- Leads two 32 mm cable sleeves up through the swivel axis of a palletizing robot, and forms the inner wall of the swivel's grease room.
- Datum: the floor of a recess in the fixed base, 150 mm across and 20 deep. Four M6 screws come up through this floor on a 128 circle.
- At 20 mm a reducer carrier with a 137 bore closes the recess. The joint under its face must hold grease.
- Above that, a gear sleeve with a 104 bore spins round the tube.
- A lip seal 100 x 120 x 12 in the turntable runs on the tube from 168 to 180 mm. It turns at up to 130°/s, ±165°, and is fitted over the tube's upper end.
- The grease must drain downward through a 22 mm hole in the floor, 61 mm from the axis and midway between two of the screws, into a G1/8 fitting.
- 150 a year.

The seal decides most of this part. I turn it from hollow C45 bar, 190 mm long with an 88 mm bore, which leaves room for two sleeves side by side. The top 40 mm are induction-hardened and plunge-ground to 100 mm, so the lip runs on a hard track. A 25° cone from 94.6 mm leads the tube into the lip without cutting it. Below the track the tube stays at 100.4 mm, as only the track is ground; it clears the spinning sleeve by 1.8 mm all round.

The flange fills the recess. Its rim is stepped down to 142 mm, and the step leaves a room 2.4 mm high for a 3 mm O-ring, which the carrier squeezes by a fifth. Four blind M6 threads take the screws from below. The G1/8 thread goes right through the flange at 61 mm, outside the tube's wall and inside the carrier's bore, at the lowest place of the grease room.

CAD program (CadQuery, mm):

```python
"""Cable tube."""

import math
import cadquery as cq

PITCH = {3: 0.5, 4: 0.7, 5: 0.8, 6: 1, 8: 1.25, 10: 1.5, 12: 1.75, 16: 2, 20: 2.5}
SEAL_LEAD = 25  # degrees of the cone that leads a shaft into a lip seal, DIN 3760
G18 = (9.73, 0.907)
TUBE_OD = 100
TUBE_ID = 88
TUBE_FLANGE = 150
TUBE_PCD = 128
TUBE_SEAT = 20
TUBE_TRACK, TUBE_GRIND = 40, 0.4  # the length that is hardened and ground for the seal, and what the wheel takes off its diameter
TUBE_DRAIN = (0, -61)  # the lowest place of the swivel's grease room

O_RING_GROOVE = 2.4
O_RING_ROOM = 4
END_PLAY = 0.2
TUBE_FLANGE_T, TUBE_L, TUBE_RING = TUBE_SEAT - O_RING_GROOVE, 190, TUBE_FLANGE - 2 * O_RING_ROOM  # the O-ring sits round a step of the flange

edge = 0.5  # chamfer on each edge that stands out
deep = round(1 + TUBE_OD / 60, 1)
lead = round(deep / math.tan(math.radians(SEAL_LEAD)), 2)
flange_r, ring_r, body_r = (TUBE_FLANGE - 0.1) / 2, TUBE_RING / 2, (TUBE_OD + TUBE_GRIND) / 2
track_r, bore_r = TUBE_OD / 2, TUBE_ID / 2
top = TUBE_SEAT - END_PLAY

tube = (
    cq.Workplane("XZ")
    .polyline([
        # flange
        (flange_r - edge, 0),
        (flange_r, edge),
        (flange_r, TUBE_FLANGE_T - edge),
        (flange_r - edge, TUBE_FLANGE_T),
        # step for the O-ring
        (ring_r, TUBE_FLANGE_T),
        (ring_r, top - edge),
        (ring_r - edge, top),
        # tube, with the ground track and its lead-in
        (body_r, top),
        (body_r, TUBE_L - TUBE_TRACK),
        (track_r, TUBE_L - TUBE_TRACK),
        (track_r, TUBE_L - lead),
        (track_r - deep, TUBE_L),
        # bore
        (bore_r + edge, TUBE_L),
        (bore_r, TUBE_L - edge),
        (bore_r, edge),
        (bore_r + edge, 0),
    ])
    .close()
    .revolve(360, (0, 0), (0, 1))
)

# screws: M6 threads from below, with the drill's cone at the end
screw_d, screw_depth = 6, 11
drill_d = screw_d - PITCH[screw_d]
drill_depth = screw_depth + 3 * PITCH[screw_d]
screw = (
    cq.Workplane("XZ")
    .polyline([
        (0, -0.5),
        (screw_d / 2, -0.5),
        (screw_d / 2, screw_depth),
        (drill_d / 2, screw_depth),
        (drill_d / 2, drill_depth),
        (0, drill_depth + 0.3 * drill_d),
    ])
    .close()
    .revolve(360, (0, 0), (0, 1))
    .val()
)
screws = (
    cq.Workplane("XY")
    .polarArray(TUBE_PCD / 2, 45, 360, 4)
    .eachpoint(lambda loc: screw.moved(loc))
)

# grease drain, through the flange
drain = cq.Workplane("XY").moveTo(*TUBE_DRAIN).circle(G18[0] / 2).extrude(TUBE_SEAT + 2)

result = tube.cut(screws).cut(drain)
```
